- Airtight outer wall of a soft gripper's bag. It holds a layer of powder that hardens at -80 kPa.
- Must fold over objects of 5 to 70 mm and recover its shape at +10 kPa, many times a day.
- Datum: top face of the hub's ring, on the axis. The bag hangs below.
- Ring: 100 mm outside and 12 mm high, with a groove 4.5 mm high and 98 mm across its floor, starting 1.5 mm below the datum.
- A cut-resistant cloth covers the bag. Its hem, 0.5 mm thick, turns into the groove above the bag's edge. A collar squeezes both onto the ring.
- An inner bag, 80 mm across, hangs inside. The powder layer between them should be about 10 mm.
- The bag is changed by hand, with the ring in place.
- Made at a rate of 5 a year, plus spares.

The wall has to be airtight and fold easily, and the cloth already deals with sharp edges. So it can be thin: 1 mm of silicone, pressed in a split mould, since a closed bag without seams can't be cut from sheet.

The inside is 100 mm at the waist, which fits the ring and leaves 10 mm round the inner bag. Lower down it swells to 105 mm before the round tip, so there is some slack to fold over an object. The tip lies 162 mm below the ring's top.

At the mouth the wall thickens inward to a bead, 3 mm high and 97.6 mm in bore. That is 0.4 mm under the groove's floor, so it sits stretched in the groove before the collar is tightened. With the 0.5 mm hem above it, it still fits the 4.5 mm groove. To leave the mould's core, or to go over the ring, the bead stretches by 8% at most.

The part in build123d (millimetres):

```python
"""Large liner. The bag hangs toward -z; the ring's top face, the datum, lies at z = -20."""

import math
from types import SimpleNamespace
from build123d import *

PLAY = 0.2  # clearance, here above the cloth's hem in the ring's groove
PROFILE = 20
HALF = PROFILE / 2
KEY_DEPTH = 1
TABLE_Z = 45.5
TABLE_T = 7.5
TABLE_TOP = TABLE_Z + TABLE_T
SADDLE_T = 9
SADDLE_SEAT = TABLE_TOP + SADDLE_T - KEY_DEPTH
GRIPPER_X = 88
RAM_D = 28
RAM_FRONT = -HALF - 2 * SADDLE_SEAT - RAM_D
GRIPPER_Z, WRIST_REACH = 314, 32
SKIN_T = 0.5
LINER_T = 1
BELLY_R = 200
BAG_WALL = SKIN_T + LINER_T
SQUEEZE = 0.2
PILOT_L = 1.5
RING_HEAD = 1.5
BEAD_L = 3
BEAD_GROOVE = 1
LARGE = SimpleNamespace(
    bag_d=100, length=182.5, belly=2.5, collar_t=2, collar_h=31, seam_w=7, seam_top=-33, seam_turn=8, dart=59, dart_w=2, dart_zs=(-124, -154),
    slit=90, clamp_zs=(-8, -24), inner_d=80, neck_d=60, flange_d=66.8, seat_d=70, lid_t=20, bolt_r=45, bolts=range(0, 360, 60), bolt_l=25,
    fill=200, fill_r=42, fill_m=10, filter_d=6, seal_bore=4, seal_cord=1.5, seal_seat=1.15,
    air=15, air_r=24, vacuum=35, port_m=5, port_tap=4.5, port_face_d=8, way_d=3, tube_d=6,
)
SMALL = SimpleNamespace(
    bag_d=50, length=97, belly=0, collar_t=2.5, collar_h=23, seam_w=3.5, seam_top=-62, seam_turn=45, dart=45, dart_w=3.5, dart_zs=(-62, -94),
    slit=115, clamp_zs=(-14,), inner_d=34, neck_d=24, flange_d=28.4, seat_d=30.4, lid_t=13, bolt_r=19.6, bolts=range(45, 360, 90), bolt_l=20,
    fill=270, fill_r=19.6, fill_m=6, filter_d=4.5, seal_bore=3, seal_cord=1, seal_seat=0.75,
    air=152, air_r=9, vacuum=180, port_m=3, port_tap=3.8, port_face_d=6, way_d=2, tube_d=4,
)
for g in (LARGE, SMALL):
    g.hub_d = g.bag_d + 2 * (BAG_WALL - SQUEEZE)
    g.collar_d, g.notch_w = g.hub_d + 2 * g.collar_t, g.port_face_d + 1
    g.port_z, g.ring_z = -g.lid_t / 2, -g.lid_t
    g.port_r, g.pilot_z, g.bag_top = g.hub_d / 2 - 0.5, g.ring_z - PILOT_L, g.ring_z - RING_HEAD - PLAY - SKIN_T
    g.seal_d, g.hem_r = g.seal_bore + 2 * g.seal_cord + PLAY, g.bag_d / 2 - BEAD_GROOVE + PLAY
    g.tip_z = g.bag_d / 2 + BAG_WALL - g.length
SMALL_X, SMALL_Y, SMALL_Z = -44, -24, 205
GRIPPER_Y = RAM_FRONT + WRIST_REACH
DOWN = (Align.CENTER, Align.CENTER, Align.MAX)


def polar(r, angle, z=0):
    return Vector(r * math.cos(math.radians(angle)), r * math.sin(math.radians(angle)), z)


def bag_line(g, offset, top, belly=True):
    """A meridian, offset from the powder's outside: down the waist, over the belly and round the tip."""
    r = g.bag_d / 2 + offset
    with BuildLine() as line:
        if g.belly and belly:
            swell = math.acos(1 - g.belly / (2 * BELLY_R))
            tuck = math.acos(1 - g.belly / (BELLY_R - g.bag_d / 2))
            centre = Vector(g.bag_d / 2 + g.belly - BELLY_R, g.tip_z + (BELLY_R - g.bag_d / 2) * math.sin(tuck))
            last = Line((r, top), (r, centre.Y + 2 * BELLY_R * math.sin(swell)))
            for angle in (swell, -tuck):
                last = TangentArc(last @ 1, centre + polar(BELLY_R + offset, math.degrees(angle)), tangent=last % 1)
        else:
            last = Line((r, top), (r, g.tip_z))
        TangentArc(last @ 1, (0, g.tip_z - r), tangent=last % 1)
    return line.wire()


def bag_section(g, offset, top, belly=True):
    r = g.bag_d / 2 + offset
    with BuildSketch(Plane.XZ) as sketch:
        with BuildLine():
            add(bag_line(g, offset, top, belly))
            Polyline((0, g.tip_z - r), (0, top), (r, top))
        make_face()
    return sketch.sketch


def bag(g, offset, top, arc=360):
    with BuildPart() as solid:
        revolve(bag_section(g, offset, top), Axis.Z, arc)
    return solid.part


def liner_room(g):
    """The liner's inside, narrowed at the mouth by the sealing bead."""
    with BuildPart() as room:
        add(bag(g, 0, g.bag_top - BEAD_L))
        with Locations((0, 0, g.bag_top)):
            Cylinder(g.bag_d / 2 - BEAD_GROOVE - SQUEEZE, BEAD_L, align=DOWN)
    return room.part


LARGE.place, SMALL.place = Pos(GRIPPER_X, GRIPPER_Y, GRIPPER_Z), Pos(SMALL_X, SMALL_Y, SMALL_Z)
g = LARGE

with BuildPart() as membrane:
    add(bag(g, LINER_T, g.bag_top))
    add(liner_room(g), mode=Mode.SUBTRACT)

result = membrane.part
```
